- Face and neck of a talking, life-size old man.
- Datum: centre of the foot of the neck.
- A rigid plug, 92 mm across and 13 mm high, is fixed inside the foot of the neck.
- Two eyes, 19.9 mm across, look out 36 mm to each side, 172 mm up.
- A jaw lever hinged 18 mm forward and 106 mm up is fixed inside the chin. It swings the chin through 9°, 2.7 times a second, with about 0.75 N m to spare for bending the skin.
- Above 200 mm the head is fixed to a narrow inner skull. A hat covers it from about 230 mm up. The throat under the chin is out of sight.
- Up to two million mouth movements, 0 to 35 °C.
- 10,000 a year.

The face must move without showing a joint, so it is one hollow skin of soft vinyl, about Shore A 40, rotocast in a shut mould. That process gives an undercut, closed head with wrinkles, ears and nose in one piece. The wall is 2 mm, and 2.5 mm in the chin, where the vinyl gathers.

The neck is the difficulty. It is held by the plug while the chin rises, and if left whole I estimate it would take several times the torque available. A slit 2 mm wide therefore runs round the throat 17 mm up, just above the plug. It stops 50° short of the middle of the nape on each side, leaving about 80 mm of skin to hold the head together. A 5 mm round hole ends the slit on each side, so that it doesn't tear further.

The mouth is cut with 2 mm corners and the eye holes are 20 mm. Flex life and cold stiffness need testing.

The model, in CadQuery:

```python
"""Head skin. One skin of soft vinyl, Shore A 40: the cheeks give and the throat's slit opens as the chin is lifted."""

import math
import cadquery as cq

SKIN = 2
NECK_D = 96
CHIN_SKIN, CHIN_Y, CHIN_Z = 2.5, -90, (36, 59)  # the vinyl gathers in the chin
THROAT_SLIT_Z, THROAT_SLIT_W, NAPE_HOLE_D, NAPE_ANGLE = 17, 2, 5, 50
HEAD_ROWS = [(0, 48, -48, 48, 0, 2, 0, 26), (13, 48, -48, 48, 0, 2, 0, 26), (18, 48, -48, 48, 0, 2, 3, 24), (23, 48, -50, 48, 0, 2, 38, 24), (30, 48, -54, 48, 0, 2, 50, 28), (42, 48, -62, 48, 0, 2, 45, 31),
             (54, 50, -72, 48, -2, 2, 28, 33), (70, 53, -84, 48, -4, 2, 17, 34), (90, 61, -98, 48, -6, 2, 14, 30), (104, 69, -106, 47, -8, 2.1, 14, 24), (112, 73, -109, 47, -8, 2.2, 14, 16),
             (117, 75, -111, 47, -8, 2.3, 34, 11), (124, 76, -113, 47, -8, 2.4, 40, 11), (140, 77, -116, 47, -8, 2.6, 34, 10), (158, 77, -119, 47, -8, 2.7, 24, 8), (176, 77, -123, 47, -8, 2.7, 10, 8),
             (192, 76, -132, 46, -10, 2.6, 2, 10), (212, 76, -135, 45, -30, 2.3, 0, 10), (230, 76, -136, 44, -44, 2, 0, 10), (252, 75, -135, 43, -46, 2, 0, 10),
             (272, 58, -116, 24, -46, 2, 0, 10), (284, 34, -88, -4, -46, 2, 0, 10), (289, 12, -60, -32, -46, 2, 0, 10)]
HEAD_ARCS = [(64, 7), (20, 5), (20, 11), (36, 9), (40, 23)]  # degrees from the back to the nose, and the steps in each stretch
EYE_X, EYE_Z, EYE_D = 36, 172, 20
FACE = {
    "brow": ([(10, 186), (26, 201), (44, 209), (58, 202), (66, 190)], 5, 6), "socket": ([(20, 173), (36, 173), (54, 174)], 13, -8),
    "upper lid": ([(19, 171), (28, 183), (42, 185), (55, 173)], 3, 4), "lower lid": ([(20, 169), (30, 160), (44, 160), (54, 170)], 3, 3),
    "eye bag": ([(15, 164), (28, 150), (46, 149), (62, 162)], 3, -2.5), "cheek": ([(26, 132), (46, 134), (66, 146)], 12, 9),
    "nostril wing": ([(11, 116), (15, 123), (13, 134)], 6, 12), "smile crease": ([(16, 140), (28, 124), (44, 114), (50, 96), (44, 72)], 3.5, -4),
    "upper lip": ([(-30, 103), (0, 98), (20, 101), (42, 113)], 5, 4), "lower lip": ([(-24, 66), (0, 58), (18, 62), (31, 80), (41, 108)], 4.5, 6),
    "mouth": ([(-30, 86), (0, 78), (30, 86)], 9, -4), "chin tuft": ([(0, 38), (0, 45), (0, 52)], 6, 3), "temple": ([(68, 172), (68, 188), (66, 212)], 7, -4),
    "frown": ([(3, 176), (5, 190), (9, 204)], 2.5, -1.6), "low wrinkle": ([(-20, 210), (0, 207), (18, 210), (38, 219), (60, 214)], 2.5, -1.4),
    "high wrinkle": ([(-24, 218), (0, 216), (20, 219), (44, 226)], 2.5, -1.4), "crow's foot": ([(54, 168), (62, 164), (70, 156)], 2.5, -1.5), "cheek crease": ([(62, 138), (60, 118), (55, 98)], 3, -2.5)}
EAR = [([(-20, 186), (-9, 194), (-6, 174), (-8, 152), (-16, 138)], 10, 12)]
MOUTH_TOP = [(0, 94), (14, 96), (27, 101), (38, 108)]  # edge of the upper lip
MOUTH_FOOT = [(0, 63), (14, 65), (24, 75), (31, 90)]  # edge of the lower lip
MOUTH_CORNER_R = 2
HAIR_Z = (200, 220)


def even(rows, step):
    """Rows at even steps, on curves that pass through the given ones and never overshoot them."""
    spans = [max(abs(v - u) for u, v in zip(a, b)) for a, b in zip(rows, rows[1:])]
    rates = [[(v - u) / h for u, v in zip(a, b)] for a, b, h in zip(rows, rows[1:], spans)]
    slopes = [rates[0], *([2 * p * q / (p + q) if p * q > 0 else 0 for p, q in zip(a, b)] for a, b in zip(rates, rates[1:])), rates[-1]]
    out, count = [], round(sum(spans) / step)
    for i in range(count + 1):
        s, k = i * sum(spans) / count, 0
        while k < len(spans) - 1 and s > spans[k]:
            s, k = s - spans[k], k + 1
        t, h = s / spans[k], spans[k]
        out.append([(1 + 2 * t) * (1 - t) ** 2 * a + t * (1 - t) ** 2 * h * p + t * t * (3 - 2 * t) * b + t * t * (t - 1) * h * q for a, b, p, q in zip(rows[k], rows[k + 1], slopes[k], slopes[k + 1])])
    return out


def polar(radius, degrees):
    return radius * math.cos(math.radians(degrees)), radius * math.sin(math.radians(degrees))


def oval(degrees, fullness):
    """A point of the unit section: fullness 2 is a circle, 3 is nearer a square."""
    c, s = polar(1, degrees)
    size = (abs(c) ** fullness + abs(s) ** fullness) ** (1 / fullness)
    return c / size, s / size


def ease(t):
    t = min(max(t, 0), 1)
    return t * t * (3 - 2 * t)


def relief(u, v, strokes):
    """Height of the ridges and creases at (u, v); each fades out toward its two ends."""
    total = 0
    for line, width, height in strokes:
        most = 0
        for k, ((u0, v0), (u1, v1)) in enumerate(zip(line, line[1:])):
            if min(v0, v1) - 3 * width < v < max(v0, v1) + 3 * width:
                du, dv, pu, pv = u1 - u0, v1 - v0, u - u0, v - v0
                t = min(max((pu * du + pv * dv) / (du * du + dv * dv), 0), 1)
                fade = 0.3 + 0.7 * ease(min(k + t, len(line) - 1 - k - t))
                most = max(most, fade * math.exp(-((pu - t * du) ** 2 + (pv - t * dv) ** 2) / width ** 2))
        total += most * height
    return total


def inset(rings, wall, shut=()):
    """The rings moved inward by wall, square to the surface. The end rings (0 and -1) stay in their planes unless that end is shut."""
    out, last = [], len(rings) - 1
    for i, ring in enumerate(rings):
        count, moved = len(ring), []
        axis = (ring[count // 3] - ring[0]).cross(ring[2 * count // 3] - ring[0]).normalized()
        for k, point in enumerate(ring):
            normal = (ring[(k + 1) % count] - ring[k - 1]).cross(rings[min(i + 1, last)][k] - rings[max(i - 1, 0)][k]).normalized()
            if i in (0, last):
                flat = normal - axis * normal.dot(axis)
                if (-1 if i else 0) in shut:
                    normal = flat * 0.6 + axis * (1 if i else -1)
                else:
                    normal = flat * (1 / max(flat.Length ** 2, 0.1))
            moved.append(point - normal * wall(point))
        out.append(moved)
    return out


def lofted(rings):
    """A solid through close rings of points."""
    count, lengths = len(rings[0]), [0]
    for k in range(count):
        lengths.append(lengths[-1] + sum((ring[(k + 1) % count] - ring[k]).Length for ring in rings) / len(rings))
    wires = [cq.Wire.assembleEdges([cq.Edge.makeSpline(ring, periodic=True, parameters=lengths)]) for ring in rings]
    return cq.Solid.makeLoft(wires, True)


def vessel(rings, wall, shut=()):
    """A shell of even wall inside the rings, open at the ends that are not shut."""
    bodies = [cq.Workplane(obj=lofted(r)) for r in (rings, inset(rings, wall, shut))]
    faces = [face for body in bodies for face in body.faces("%BSPLINE").vals()]
    for end, side in ((0, "<Z"), (-1, ">Z")):
        rim, bore = (body.faces("%PLANE").faces(side).val() for body in bodies)
        faces += [rim, bore] if end in shut else [cq.Face.makeFromWires(rim.outerWire(), [bore.outerWire()])]
    return cq.Solid.makeSolid(cq.Shell.makeShell(faces))


def both_sides(half):
    """A line of (x, z) from the middle outward, with its mirror image."""
    return [(-x, z) for x, z in half[:0:-1]] + list(half)


def head_rings():
    """Level rings of points, from the back of the head round by the right ear. They crowd on the ears and the face."""
    angles = [0]
    for arc, steps in HEAD_ARCS:
        for _ in range(steps):
            angles.append(angles[-1] + arc / steps)
    angles += [360 - a for a in angles[-2:0:-1]]
    rings, strokes = [], list(FACE.values())
    for k, (z, half, front, back, mid, fullness, jut, jut_half) in enumerate(even(HEAD_ROWS, 2.6)[::-1]):
        if k % (3 if z > HAIR_Z[1] + 10 else 2 if z < MOUTH_FOOT[0][1] - 9 else 1) and z > 0.1:
            continue
        ring = []
        for angle in angles:
            c, s = oval(90 + angle, fullness)
            x, y = half * c, mid + s * (back - mid if s > 0 else mid - front)
            y -= ease(-3 * s) * (jut * math.exp(-abs(x / jut_half) ** (2 + jut_half / 16)) + relief(abs(x), z, strokes))
            ring.append(cq.Vector(x + math.copysign(relief(y, z, EAR), x), y, z))
        rings.append(ring)
    return rings[::-1]


MOUTH_CUT = [*both_sides(MOUTH_TOP), *both_sides(MOUTH_FOOT)[::-1]]


def skin_wall(point):
    return CHIN_SKIN if point.y < CHIN_Y and CHIN_Z[0] < point.z < CHIN_Z[1] else SKIN


THROAT_SLIT_END = polar((NECK_D - SKIN) / 2, NAPE_ANGLE)[0]

mouth = cq.Workplane("XZ", origin=(0, -20, 0)).polyline(MOUTH_CUT).close().extrude(180).edges("|Y").fillet(MOUTH_CORNER_R)
throat_slit = cq.Workplane(origin=(0, THROAT_SLIT_END - NECK_D / 2, THROAT_SLIT_Z)).box(2 * NECK_D, NECK_D, THROAT_SLIT_W)
eyes = cq.Workplane("XZ", origin=(0, -80, 0)).pushPoints([(-EYE_X, EYE_Z), (EYE_X, EYE_Z)]).circle(EYE_D / 2).extrude(60)

skin = cq.Workplane(obj=vessel(head_rings(), skin_wall, shut=(-1,))).cut(mouth).cut(throat_slit).cut(eyes)
for side in (-1, 1):
    out = cq.Vector(*polar(1, 90 + side * NAPE_ANGLE))
    start = out * (NECK_D / 2) + cq.Vector(0, 0, THROAT_SLIT_Z)
    skin = skin.cut(cq.Workplane(obj=cq.Solid.makeCylinder(NAPE_HOLE_D / 2, 3 * SKIN, start, out * -1)))

result = skin
```
